A 1.1 kW motor drives a vacuum pump at 1,440 rpm through a flexible coupling, and the same hub is to fit both shafts, so 3,000 are needed a year. Each shaft is 24 mm in diameter with a key 8 mm wide, at least 20 mm long, whose top is 15 mm from the axis; the shaft ends face each other 18 mm apart, and screw heads round the pump's shaft leave 53 mm of diameter free. Between the hubs floats a rubber spider 12.5 mm thick and 44 mm across, with a 25 mm core and six arms 8 mm wide, which passes 7.3 N·m in a warm, closed housing and must not let one shaft push the other endwise.

Two identical hubs must mesh through the spider and sit at a sure depth on their shafts. They are turned from aluminium bar, which is strong enough at the key: 7,300 / 12 = 608 N on about 36 mm² is 17 MPa.

- **Depth.** The 24 mm bore ends in a 2 mm lip that stops on the shaft's end. The hubs' faces are then 14 mm apart, and the spider keeps 1.5 mm of float.
- **Jaws.** Three, 12 mm high, with gaps for the other hub's jaws and the 8 mm arms. They stop 2 mm short of the opposite hub, and their tips are bevelled to lead the arms in. Three arms carry 7,300 / 18 / 3 = 135 N each, about 2 MPa on the rubber.
- **Keyway.** It lies in line with an arm's gap, so the broach passes between the jaws.
- **Diameter.** At 46 mm, an M6 × 8 set screw on the key ends flush with the outside, and the screw heads stay 3.5 mm away.

CAD program (FreeCAD, mm):

```python
"""Coupling hub."""

import math

import FreeCAD as App
import Part
from FreeCAD import Vector

X = Vector(1, 0, 0)
Z = Vector(0, 0, 1)


def polar(r, angle, z=0):
    return Vector(r * math.cos(math.radians(angle)), r * math.sin(math.radians(angle)), z)


def prism(points, direction):
    return Part.Face(Part.makePolygon(points + points[:1])).extrude(direction)


M6 = (6, 1)
LEAD_ANGLE = 30
SHAFT_D = 24
KEY_W = 8
KEYWAY_TOP = 15.3
COUPLING_D = 46
COUPLING_L = 26
JAW_H = 12
JAW_BORE = 28
JAW_LEAD = 2.5
ARM_W = 8
HUB_DEPTH, HUB_LIP = 24, 20  # each hub's lip bottoms on the end of its shaft
SET_TAP_DEPTH = 14

length = COUPLING_L + JAW_H
hub = Part.makeCylinder(COUPLING_D / 2, length)
hub = hub.cut(Part.makeCylinder(JAW_BORE / 2, JAW_H, Vector(0, 0, COUPLING_L)))

# room for the spider's arms and the other hub's jaws
wedge = prism(
    [Vector(0, 0, COUPLING_L), polar(COUPLING_D, 60, COUPLING_L), polar(COUPLING_D, 120, COUPLING_L)],
    Vector(0, 0, JAW_H),
)
for angle in (0, 120, 240):
    hub = hub.cut(wedge.rotated(Vector(), Z, angle))

half = ARM_W / 2
flare = half + JAW_LEAD * math.tan(math.radians(LEAD_ANGLE))  # lead-in for the arms
arm = prism(
    [
        Vector(-COUPLING_D, -half, COUPLING_L),
        Vector(-COUPLING_D, half, COUPLING_L),
        Vector(-COUPLING_D, half, length - JAW_LEAD),
        Vector(-COUPLING_D, flare, length),
        Vector(-COUPLING_D, -flare, length),
        Vector(-COUPLING_D, -half, length - JAW_LEAD),
    ],
    Vector(2 * COUPLING_D, 0, 0),
)
for angle in range(0, 180, 60):
    hub = hub.cut(arm.rotated(Vector(), Z, angle))

# shaft bore, lip and keyway
hub = hub.cut(Part.makeCylinder(SHAFT_D / 2, HUB_DEPTH))
hub = hub.cut(Part.makeCylinder(HUB_LIP / 2, length))
hub = hub.cut(Part.makeBox(KEYWAY_TOP, KEY_W, length, Vector(0, -KEY_W / 2, 0)))

# set screw, tapped from the outside into the keyway
d, pitch = M6
mouth = Vector(COUPLING_D / 2, 0, HUB_DEPTH / 2)
hub = hub.cut(Part.makeCylinder(d / 2, SET_TAP_DEPTH, mouth, -X))
hub = hub.cut(Part.makeCylinder((d - pitch) / 2, SET_TAP_DEPTH + 2 * pitch, mouth, -X))

result = hub.removeSplitter()
Part.show(result)
```
